- Side plate of a leg's hip housing; carries a hollow stub on which the thigh turns.
- Datum: hip axis; x rearward, y up.
- Front and rear walls: outer faces at x = -122 and 78, tops at y = 360. M6 threads at x = -114.5 and 70.5, y = 65, 175, 285; 6 mm dowels, 8 mm proud, at y = 120 and 230.
- Stub: flange 72 x 6 mm, four M4 threads on a 58 mm circle, cables through its 32 mm bore.
- Stop pin: 16 mm, 95 mm from the axis, 15 degrees behind upright. It takes 3,670 N, 7.5 mm outside the plate.
- Switch target: 8 mm pin, 50 mm from the axis, 15 degrees forward of straight down.
- A thigh plate swings 2 mm outside. As it swings up to 65 degrees forward, units in the thigh pass 115 mm from the axis.
- Inside sits a drive of 147 mm diameter.
- Two a year.

With 2 mm to the swinging thigh, no screw head or flange may stand out. The M6 heads sink 6.5 mm, and the stub's flange lies in a 6 mm seat, screwed from inside. That asks for 12 mm of plate, which leaves 6 mm under the flange.

The stop pin confirms it. Held over 12 mm, it presses on the plate with 3,670 / 192 + 6 x 49,500 / 2,304 = 148 MPa at the edge, which 6061 bears.

The outline is cut by laser: straight along the walls, then a 78 mm round about the axis, 4.5 mm outside the drive. A square lower front corner would reach 145 mm from the axis and meet the units in the raised thigh, so a chin slopes there at 35 degrees. The stub's seat and the dowel holes are milled in one set-up, since they put the hip's two bearings in line. A 42 mm hole passes the cables.

The model, in FreeCAD:

```python
"""Far cheek."""

import math
import FreeCAD as App
import Part
from FreeCAD import Vector

LEAD_IN = 0.5  # chamfer on shaft ends, spigots and seats
PRESS = 0.03  # the seats of the stop pin and the switch target are this much under size
DOWEL_D = 6
DOWEL_FIT = DOWEL_D + 0.03


def polar(r, angle, centre=Vector(0, 0, 0)):
    return centre + Vector(r * math.cos(math.radians(angle)), r * math.sin(math.radians(angle)), 0)


def ring(pcd, count, start=0):
    return [polar(pcd / 2, start + 360 * k / count) for k in range(count)]


def grid(xs, ys):
    return [Vector(x, y, 0) for x in xs for y in ys]


def both(v):
    return -v, v


HEAD_ROOF = 30
HOUSING_L = 200
CHEEK_T = 12
HIP_WALL_T = 15
WALL_X = (HOUSING_L - HIP_WALL_T) / 2
HIP_BACK, HIP_DROP, HIP_R, CHIN = 22, 390, 78, 35  # CHIN: slope of the housing's lower front from upright
HIP_FRONT = HIP_R - HOUSING_L
HIP_TOP = HIP_DROP - HEAD_ROOF
CHIN_Y = (-HIP_FRONT * math.cos(math.radians(CHIN)) - HIP_R) / math.sin(math.radians(CHIN))
HIP_WALL_Y, HIP_WALL_SCREWS, HIP_WALL_DOWELS = 45, (20, 130, 240), (75, 185)
CHEEK_X = [x - HIP_BACK for x in both(WALL_X)]
CHEEK_SCREWS = grid(CHEEK_X, [HIP_WALL_Y + y for y in HIP_WALL_SCREWS])
CHEEK_DOWELS = grid(CHEEK_X, [HIP_WALL_Y + y for y in HIP_WALL_DOWELS])
HIP_PIN_D = 16
HIP_PIN = polar(95, 75)
STUB_FLANGE_D = 72
STUB_FLANGE_T = 6
STUB_BORE = 32
STUB_PCD = 58
HIP_RANGE, HIP_SWITCH_R, CABLE_WAY = (-30, 60), 50, STUB_BORE + 10
FAR_CHEEK_TARGET = polar(HIP_SWITCH_R, -90 - sum(HIP_RANGE) / 2)
GUARD_R = 2


def drill(shape, at, d, head=()):
    """Holes through the cheek from z = 0, with a counterbore if head gives its diameter and depth."""
    for p in at:
        start = p - Vector(0, 0, 1)
        shape = shape.cut(Part.makeCylinder(d / 2, CHEEK_T + 2, start))
        if head:
            shape = shape.cut(Part.makeCylinder(head[0] / 2, head[1] + 1, start))
    return shape


def pocket(shape, d, z0, z1, lead=0):
    """A round seat from its mouth at z0 to z1, with a lead-in."""
    shape = shape.cut(Part.makeCylinder(d / 2, z1 - z0, Vector(0, 0, z0)))
    if lead:
        shape = shape.cut(Part.makeCone(d / 2 + lead, d / 2, lead, Vector(0, 0, z0)))
    return shape


def cheek_outline():
    """The hip housing from the side: straight walls, a sloping chin and a round about the axis."""
    round_centre = Vector(HIP_FRONT + GUARD_R, CHIN_Y + GUARD_R * math.tan(math.radians(CHIN / 2)), 0)
    chin_top, chin_mid, chin_end = (polar(GUARD_R, 180 + a, round_centre) for a in (0, CHIN / 2, CHIN))
    back, low = Vector(HIP_R, 0, 0), polar(HIP_R, 180 + CHIN)
    back_top, front_top = Vector(HIP_R, HIP_TOP, 0), Vector(HIP_FRONT, HIP_TOP, 0)
    edges = [
        Part.LineSegment(back, back_top).toShape(),
        Part.LineSegment(back_top, front_top).toShape(),
        Part.LineSegment(front_top, chin_top).toShape(),
        Part.Arc(chin_top, chin_mid, chin_end).toShape(),
        Part.LineSegment(chin_end, low).toShape(),
        Part.Arc(low, Vector(0, -HIP_R, 0), back).toShape(),
    ]
    return Part.Face(Part.Wire(edges))


piece = cheek_outline().extrude(Vector(0, 0, CHEEK_T))
piece = pocket(piece, STUB_FLANGE_D, 0, STUB_FLANGE_T, lead=LEAD_IN)
piece = pocket(piece, CABLE_WAY, 0, CHEEK_T)
piece = drill(piece, CHEEK_SCREWS, 6.6, head=(11, 6.5))
piece = drill(piece, CHEEK_DOWELS, DOWEL_FIT)
piece = drill(piece, ring(STUB_PCD, 4, 45), 4.5)
piece = drill(piece, [FAR_CHEEK_TARGET], 8 - PRESS)
piece = drill(piece, [HIP_PIN], HIP_PIN_D - PRESS)

result = piece.removeSplitter()
Part.show(result)
```
